Between a prosthetic wrist's fixed ring and the hand that turns in it we need a bearing that also gives a steady drag. Both neighbours are aluminium. Zero is the hand's flat face; depth is measured into the ring. The ring has a 27.00 mm bore from 1.0 to 5.5 deep, with a 0.5 mm chamfer at its mouth, and before that a recess 35 mm across whose edge starts 0.3 deep. The hand's spigot is 24.9 mm thick and 6 mm long. Springs press ring and hand together with 480 N, and a load at the fingertips adds 5.6 N m of bending. The wearer turns it by hand through 270 degrees, many times a day. It must not stick or squeal, and grease isn't allowed so near the skin. Sweat will reach it. 100 a year.

Dry, even friction against aluminium, with sweat about, points to acetal. It needs no grease and takes up little water. At 100 a year I turn it from rod.

The sleeve is 27.06 mm outside, a press fit of 0.06 mm in the ring. That closes its 25.0 mm bore to about 24.94, which leaves 0.04 mm on the spigot. It ends 0.2 mm short of the bore's far end, so it never carries the clamping there. The flange does: 34 mm across and 1 mm thick, it stands 0.3 mm proud of the ring and keeps metal off metal. Backed by the ring from 28 to 34 mm, it sees 480 / 292 + 5600 / 2084 = 4.3 MPa, or about 5 since the far edge lifts, which is light for acetal. A 0.5 mm chamfer at the bore's mouth keeps it off the spigot's corner.

CAD program (CadQuery, mm):

```python
"""Wrist bush. The hand's flat face lies at z = 5.5, and z rises into the ring."""

import cadquery as cq

REGISTER_PRESS = 0.06
LEAD_IN = 0.3
BODY_REAR = 5.5
SPIGOT_D = 25
RING_FLOOR = 11
SLEEVE_D = 27
SLEEVE_FLANGE = 34
SLEEVE_T = 1

piece = (
    cq.Workplane("XY", origin=(0, 0, BODY_REAR))
    .circle(SLEEVE_FLANGE / 2)
    .extrude(SLEEVE_T)
    .faces(">Z")
    .workplane()
    .circle((SLEEVE_D + REGISTER_PRESS) / 2)
    .extrude(RING_FLOOR - 0.2 - BODY_REAR - SLEEVE_T)
    .faces(">Z")
    .workplane()
    .hole(SPIGOT_D)
)
piece = piece.faces(">Z").edges(cq.selectors.RadiusNthSelector(1)).chamfer(LEAD_IN)
piece = piece.faces("<Z").edges(cq.selectors.RadiusNthSelector(0)).chamfer(0.5)

result = piece
```
